Each jaw of a crate gripper has two hooked fingers, 12 mm thick, with 360 mm between their inner faces. Each finger has its own air cylinder, which turns it about a common pivot with up to 44 N m. Something has to tie the pair together 317 mm below the pivot, so that they swing as one even if one cylinder lags or loses its air. The fingers are about 37 mm wide there, and the tie must not stand out beyond their edges, where the crate passes. M5 screws come through the fingers from outside. The gripper counts against the robot's payload. At two per robot, we need 2,000 a year.

Take the worst case: one cylinder drives both fingers. The tie then passes on 44 N m / 0.317 m = 139 N across the fingers, which bends it by 139 × 180 mm = 25 N m at each end.

A solid aluminium bar of 20 × 30 mm takes that at 25 N m / 2 cm³ = 12.5 MPa. It lies with its 30 mm side along the finger and its 20 mm side across, so it stays inside the finger's 37 mm width.

The section is stock flat bar, so the work is two saw cuts, 360 mm apart to within 0.2 mm, and tapping. The fingers flex enough to take up that error. Each end has two M5 threads, 16 mm apart and 12 mm deep. Two screws, not one, keep the bar from turning against the finger. It stays bare, since 6061 resists corrosion well enough indoors.

CAD program (CadQuery, mm):

```python
"""Crossbar. The origin is its middle, not the pivot; z runs from finger to finger, and y along the fingers."""

import cadquery as cq

PITCH = {3: 0.5, 4: 0.7, 5: 0.8, 6: 1, 8: 1.25, 10: 1.5, 12: 1.75, 16: 2, 20: 2.5}

FINGER_IN = 180
CROSSBAR = (20, 30)


def tapped(d, depth):
    """The cutter of a blind tapped hole, its mouth at the origin and its z out of the metal."""
    r, drill_r = d / 2, (d - PITCH[d]) / 2
    deep = depth + 3 * PITCH[d]
    return (
        cq.Workplane("XZ")
        .polyline([
            (0, 0.5),
            (r, 0.5),
            (r, -depth),
            (drill_r, -depth),
            (drill_r, -deep),
            (0, -deep - 0.6 * drill_r),
        ])
        .close()
        .revolve(360, (0, 0, 0), (0, 1, 0))
    )


CROSSBAR_SCREWS = [(0, 8), (0, -8)]

bar = cq.Workplane("XY").box(*CROSSBAR, 2 * FINGER_IN)
for x, y in CROSSBAR_SCREWS:
    hole = tapped(5, 12).translate((x, y, FINGER_IN))
    bar = bar.cut(hole).cut(hole.mirror("XY"))

result = bar
```
